Job: the back half of a drone's tilting camera housing, which holds the servo that turns it. Range 15° up to 100° down, camera mass 8 g, servo stall torque 25 N mm.

All sizes in mm from the middle of the tilt axis, x right, y ahead, z up. The front half meets this one at y 0, with a mouth 31 × 21 and corner radius 5. Its two 3.6 mm bosses come back to y −3 at (−7.5, ±5.4) and take 1.7 × 5 tapping screws with 3.2 mm heads. The servo is 8.2 high and 16.6 deep, with its edges along x rounded to 0.8, fills x −0.5 to 11 and has its front at y 4.1. On its right a round-ended boss, 7.6 high and from y −7.8 to 3.8, goes on to x 13.5. The servo is glued into this half. Its 3.6 mm output leaves on the axis to the right. A 5.4 mm bush on the left is the other pivot, and the leads leave through it.

When it tilts, everything must stay within 17.5 mm of the axis. Dry use. One per aircraft, 100,000 a year.

The servo sets the depth: its back lies at y −12.5, and a 1.1 mm wall behind it puts the outside at −13.6. The rear face shrinks to 27.6 × 17.6 mm, so its edges swing at about 16 mm, inside the limit.

Torque reacts through the servo's case. Two ribs, 1.2 mm thick and 8.3 mm apart, hold it above and below, with fillets where they meet the back wall.

The screws enter from behind through 3.8 mm bores that sink their heads and leave 1.1 mm of plastic under each. Their bosses are tied to the housing's top and bottom walls.

It is moulded in ABS. The joint lies on the tilt axis, so both pivot holes are half formed here, and cradle, bosses and bores all run along y. The mould needs no slide.

CAD program (CadQuery, mm):

```python
"""Camera rear."""

import math
import cadquery as cq

BOSS_D = 3.6
CLEAR_D = 1.9
HEAD_ROOM_D = 3.8
COVE = 0.5
CAMERA_WALL = 1.1
CAMERA_REAR = [(0, 31, 21, 5), (12.4, 29.6, 19.4, 4.6), (13.6, 27.6, 17.6, 3.8)]
CAMERA_SCREW = (-7.5, 5.4)
OUTPUT_D = 3.6
BUSH_D = 5.4

back = -CAMERA_REAR[-1][0]
floor = back + CAMERA_WALL


def across(y):
    """A workplane at y that faces forward, with z as its first axis and x as its second."""
    return cq.Workplane("ZX", origin=(0, y, 0))


def camera_screws():
    return [(side * CAMERA_SCREW[1], CAMERA_SCREW[0]) for side in (1, -1)]


def bosses(tip, d):
    """Bosses at the screws, d across at their tips, widening toward their roots at the back."""
    length = tip - back
    root_d = d + 2 * length * math.tan(math.radians(0.6))
    return across(back).pushPoints(camera_screws()).circle(root_d / 2).extrude(length, taper=0.6)


def camera_body(rows, inset=0):
    """The rear half of the housing, from the tilt axis back, or a room inset from it."""
    sections = [
        cq.Sketch()
        .rect(width - 2 * inset, height - 2 * inset)
        .vertices()
        .fillet(radius - inset)
        .moved(cq.Location(cq.Vector(0, 0, max(depth - inset, 0))))
        for depth, width, height, radius in rows
    ]
    return cq.Workplane("XZ").placeSketch(*sections).loft(ruled=True)


# the servo's cradle
cradle = (
    across(back)
    .pushPoints([(4.75, 7), (-4.75, 7)])
    .rect(1.2, 16)
    .extrude(-4 - back, taper=0.5)
    .union(across(back - 0.1).center(0, 7).rect(13, 18).extrude(CAMERA_WALL + 0.1))
    .edges(cq.selectors.BoxSelector((-1.5, floor - 0.1, -6), (15.5, floor + 0.1, 6)))
    .fillet(COVE)
)

fittings = (
    bosses(-3, HEAD_ROOM_D + 1.9)
    .union(
        across(back)
        .pushPoints([(z * 1.7, x) for z, x in camera_screws()])
        .rect(3, 3)
        .extrude(-3 - back, taper=0.7)
    )
    .union(cradle)
)

# A room with its corners rounded, but for those at its mouth
room = (
    camera_body(CAMERA_REAR, CAMERA_WALL)
    .edges()
    .filter(lambda e: e.BoundingBox().ylen < 0.1 and e.Center().y < -1)
    .fillet(COVE)
)

rear = (
    camera_body(CAMERA_REAR)
    .cut(room.cut(fittings))
    .cut(bosses(-4.1, HEAD_ROOM_D))
    .cut(across(back).pushPoints(camera_screws()).circle(CLEAR_D / 2).extrude(-3 - back))
)

# The holes for the servo's output and the bush
rear = rear.cut(
    cq.Workplane("YZ", origin=(13, 0, 0)).circle((OUTPUT_D + 0.2) / 2).extrude(4)
).cut(
    cq.Workplane("YZ", origin=(-17, 0, 0)).circle((BUSH_D + 0.2) / 2).extrude(4)
)

result = rear
```
